When the fitter tightens the gland nut, this part must squeeze a rubber sleeve onto the cable, hold it against 100 N, and let go again when the nut is slackened. Jackets run from 8.5 to 11 mm.

Heights start at its seat, a metal face between 15.5 and 17.2 diameter. Round it the housing is bored 17.2 to a height of 12. Between 1.1 and 3.5 stand twelve splines, 1 wide, with tips at 15.5 and roots at 16.8; use them, as the cable must not turn.

The nut has a cone at 40 degrees to the axis. It starts at 19.2 diameter, 15 up when slack, and comes down 3 mm.

The sleeve has a 12 bore. Outside it has a 13.7 waist, 3 long, then 14.2, and from 11.5 it widens to 16 at 16.2. Its foot, below our seat, needs pressing down. Yearly: 20,000.

The nut's cone gives 3 x tan 40° = 2.5 mm of inward movement, so the part needs fingers that bend that far. Twelve of them, 1.2 mm thick and about 12 mm long, strain by 1.5 x 1.2 x 2.5 / 12² = 3%. Glass-filled nylon may break there, so I mould it in plain PA6. It will keep some set after long service.

The gaps are 1.3 mm at the root and 1.6 at the tips. Closing takes 2π x 2.5 / 12 = 1.3 mm of each, so the fingers don't jam. The roots are rounded by 0.5.

The heads flare to 18.8 beyond the housing, where the cone meets them almost at once, and their tops slope at the same 40 degrees.

The base ring is 3 mm high and 16.6 across, with twelve grooves for the splines. Its bore of 13.9 is smaller than the seat's, so its inner edge presses the sleeve's foot.

The model, in CadQuery:

```python
"""Clamping cage."""

from math import radians, tan
import cadquery as cq

MOULD_PLAY = 0.2
DRAFT = 0.6
SPLINE_D = 16.8
SPLINE_W = 1
POCKET_D = 15.5
CONE_ANGLE = 40
CONE_SLOPE = tan(radians(CONE_ANGLE))
SEAL_BORE = 12
SEAL_D = 14.2
SEAL_WAIST_D = 13.7
SEAL_END_D = 16  # 70 Shore A; the end thickens outward, so that it closes on a cable of 8
CAGE_D, CAGE_L, CAGE_BASE_H = SPLINE_D - MOULD_PLAY, 16.2, 3
HEAD_D, HEAD_FROM, HEAD_Z, HEAD_LAND = 18.8, 11.5, 15.2, 0.6  # the fingers flare beyond the spigot and thicken where the cone bears
FINGERS, FINGER_GAP, FINGER_ROOT = 12, 1.3, 0.5


def half_section(*corners):
    """Half the section of a round piece, from (diameter, height) corners."""
    return cq.Workplane("XZ").polyline([(d / 2, z) for d, z in corners]).close()


def taper(length):
    """What a diameter loses to draft."""
    return 2 * length * tan(radians(DRAFT))


lean, lip_d = taper(CAGE_L), SEAL_WAIST_D + MOULD_PLAY
cage = half_section(
    (lip_d, 0), (CAGE_D, 0), (CAGE_D + taper(HEAD_FROM), HEAD_FROM), (HEAD_D, HEAD_Z - HEAD_LAND), (HEAD_D, HEAD_Z),
    (HEAD_D - 2 * (CAGE_L - HEAD_Z) * CONE_SLOPE, CAGE_L), (SEAL_END_D, CAGE_L), (SEAL_D + taper(HEAD_FROM), HEAD_FROM),
    (SEAL_D, CAGE_BASE_H + (SEAL_D - lip_d) / 2), (lip_d, CAGE_BASE_H),
).revolve(360, (0, 0, 0), (0, 1, 0))

top_w = FINGER_GAP + lean
gap = (
    cq.Workplane("YZ", origin=(SEAL_BORE / 2, 0, CAGE_BASE_H))
    .polyline([(-FINGER_GAP / 2, 0), (FINGER_GAP / 2, 0), (top_w / 2, CAGE_L), (-top_w / 2, CAGE_L)])
    .close()
    .extrude(CAGE_D - SEAL_BORE)
    .edges("|X").edges("<Z")
    .fillet(FINGER_ROOT)
)

# the gaps run on through the base as grooves for the backshell's splines
groove = (
    cq.Workplane("XY", origin=((POCKET_D - MOULD_PLAY + FINGER_GAP) / 2, 0, 0))
    .rect(FINGER_GAP, SPLINE_W + MOULD_PLAY)
    .workplane(offset=CAGE_L)
    .rect(FINGER_GAP + lean, SPLINE_W + MOULD_PLAY + lean)
    .loft()
)

for i in range(FINGERS):
    angle = (i + 0.5) * 360 / FINGERS
    cage = cage.cut(gap.rotate((0, 0, 0), (0, 0, 1), angle))
    cage = cage.cut(groove.rotate((0, 0, 0), (0, 0, 1), angle))

result = cage
```
